The touch screen of a delivery robot has a two-part housing, and this is its rear half; 600 a year. Origin in the middle of the screen's face, z out of the screen, y up it. The front half, 280 x 180 with 22 corners, ends at z -40 and has M3 threads at (±126, ±74) in bosses that end at z -14. A steel bracket carries the head by M4 screws at (±104, 4) and (±104, -50), on tabs whose rear faces lie at z -37.5. The bracket stands on a column 192 wide, whose top runs from y -79, z -61 to y -63, z -92; bracket and leads there must be hidden. A stop button for a 16 mm hole goes at (0, 68), and a 36 mm loudspeaker at (116, 32). People press the screen with up to 60 N.

Bosses, screw wells and a hollow neck in one visible shell make this a moulding, in ABS with 2.5 mm walls and 1 degree of draft.

The shell is only 8 deep, down to z -48, since the front half reaches back to z -40. From it a hollow wedge grows down to the column's top, as wide as the column, and covers bracket and leads.

Four bosses, 8.5 across at their tips, rise from the rear wall to the tabs and take M4 inserts; a 60 N press at an upper corner of the screen puts about 80 N on one of them. Because they are short, they need no ribs. The M3 screws come from behind, through wells that open in the rear face and end at z -16. A 2 mm floor there carries each screw's head and meets the front half's boss, so short screws do.

The stop button has a 16.2 hole in the flat rear wall, and nineteen 3 mm holes let the sound out.

The model, in build123d:

```python
"""Head back."""

import math
from build123d import *

UP = (Align.CENTER, Align.CENTER, Align.MIN)
SIDES = (1, -1)
CLEAR = {3: 3.4, 4: 4.5, 5: 5.5, 6: 6.6, 8: 9, 12: 12.5}


def four(x, y, about=(0, 0)):
    return [(about[0] + sx * x, about[1] + sy * y) for sy in (-1, 1) for sx in SIDES]


def tan(degrees):
    return math.tan(math.radians(degrees))


COLUMN_W = 192
COLUMN_Y = 298
COLUMN_TOP = 1021
HEAD_Y, HEAD_Z, HEAD_TILT = -351, 1119, 27
HEAD_W, HEAD_H, HEAD_R, HEAD_D, BEZEL_D, HEAD_EDGE = 280, 180, 22, 48, 40, 3.5
HEAD_T, DRAFT = 2.5, 1
SHELL_AT, SHELL_BOSS_Z = four(126, 74), -14
NECK_TOP, NECK_REAR = 48, 4
NECK_TAB_Z = -37.5
NECK_AT = four(104, 27, (0, -23))
STOP_Y, STOP_D = 68, 16
SPEAKER_AT = (116, 32)
HEAD = Pos(0, HEAD_Y, HEAD_Z) * Rot(90 - HEAD_TILT, 0, 0)


def in_head(y, z):
    """A point of the robot's middle plane as the head's (y, z)."""
    p = (HEAD.inverse() * Pos(0, y, z)).position
    return p.Y, p.Z


def turned(points, rounds=()):
    """A solid of revolution about z from (r, z) corners; rounds: (corner, radius)."""
    with BuildPart() as part:
        with BuildSketch(Plane.XZ) as half:
            Polygon(*points, align=None)
            for k, radius in rounds:
                fillet(half.vertices().sort_by_distance((*points[k], 0))[0], radius)
        revolve(axis=Axis.Z)
    return part.part


def head_shell(depth, inset):
    """The body of the bezel (depth > 0) or the back (depth < 0), from their seam."""
    with BuildPart() as body:
        with BuildSketch(Plane.XY.offset(-BEZEL_D)):
            RectangleRounded(HEAD_W - 2 * inset, HEAD_H - 2 * inset, HEAD_R - inset)
        extrude(amount=abs(depth) - inset, dir=(0, 0, math.copysign(1, depth)), taper=DRAFT)
        fillet(body.edges().group_by(Axis.Z)[-1 if depth > 0 else 0], HEAD_EDGE - inset)
    return body.part


def boss(points, z0, z1, d, hole, seat=6):
    """Drafted bosses from their root z0 to their tip z1, cored to the root; only the insert's seat is straight."""
    high = abs(z1 - z0)
    with Locations(*[Pos(x, y, z1) * Rot(180 * (z1 > z0), 0, 0) for x, y in points]):
        Cone(d / 2, d / 2 + high * tan(DRAFT), high + 0.5, align=UP)
        Cone(hole / 2, hole / 2 - high * tan(DRAFT), high, align=UP, mode=Mode.SUBTRACT)
        Cylinder(hole / 2, min(seat, high), align=UP, mode=Mode.SUBTRACT)


def neck_body(inset):
    """The wedge between the head's back and the column's top."""
    heel, toe = Vector(in_head(NECK_REAR - COLUMN_Y, COLUMN_TOP)), Vector(in_head(-COLUMN_Y - 50, COLUMN_TOP))
    top = Vector(NECK_TOP, -HEAD_D)
    lift = Vector(0, inset * (top - heel).length / (top - heel).X)
    heel = Axis(heel, toe - heel).intersect(Axis(top + lift, heel - top)) if inset else heel
    top = top + lift + (top + lift - heel).normalized() * 3
    with BuildPart() as neck:
        with BuildSketch(Plane.YZ):
            Polygon(heel, top, (top.X, 1 - BEZEL_D), (toe.X, 1 - BEZEL_D), toe, align=None)
        extrude(amount=COLUMN_W, both=True)
        with BuildSketch(Plane.XZ):
            half = COLUMN_W / 2 - inset
            Polygon((-half, -100), (half, -100), (half + 100 * tan(DRAFT), 0), (-half - 100 * tan(DRAFT), 0), align=None)
        extrude(amount=HEAD_H, both=True, mode=Mode.INTERSECT)
        fillet([e for e in neck.edges().filter_by(GeomType.LINE) if e.length > 100 and abs(e.center().X) > 50 and e.center().Z < -HEAD_D], HEAD_EDGE - inset)
        split(bisect_by=Plane.XY.offset(-HEAD_D + (HEAD_T + 0.5 if inset else 1)), keep=Keep.BOTTOM)
    return neck.part


def back_body():
    return head_shell(BEZEL_D - HEAD_D, 0) + neck_body(0)


def well():
    """The room of one screw well in the head's back."""
    return turned([(0, -HEAD_D), (3.9, -HEAD_D), (3.4, SHELL_BOSS_Z - 2), (0, SHELL_BOSS_Z - 2)])


with BuildPart() as back:
    add(back_body())
    add(head_shell(BEZEL_D - HEAD_D, HEAD_T), mode=Mode.SUBTRACT)
    add(neck_body(HEAD_T), mode=Mode.SUBTRACT)
    boss(NECK_AT, HEAD_T - HEAD_D, NECK_TAB_Z, 8.5, 5)
    boss(SHELL_AT, HEAD_T - HEAD_D, SHELL_BOSS_Z, 10, CLEAR[3])
    with Locations(*SHELL_AT):
        add(well(), mode=Mode.SUBTRACT)
    with BuildSketch(Plane.XY.offset(-HEAD_D)):
        with Locations((0, STOP_Y)):
            Circle(STOP_D / 2 + 0.1)
        with Locations(SPEAKER_AT):  # sound holes
            Circle(1.5)
            for radius, count in ((6, 6), (12, 12)):
                with PolarLocations(radius, count):
                    Circle(1.5)
    extrude(amount=HEAD_T, mode=Mode.SUBTRACT)

result = back.part
```
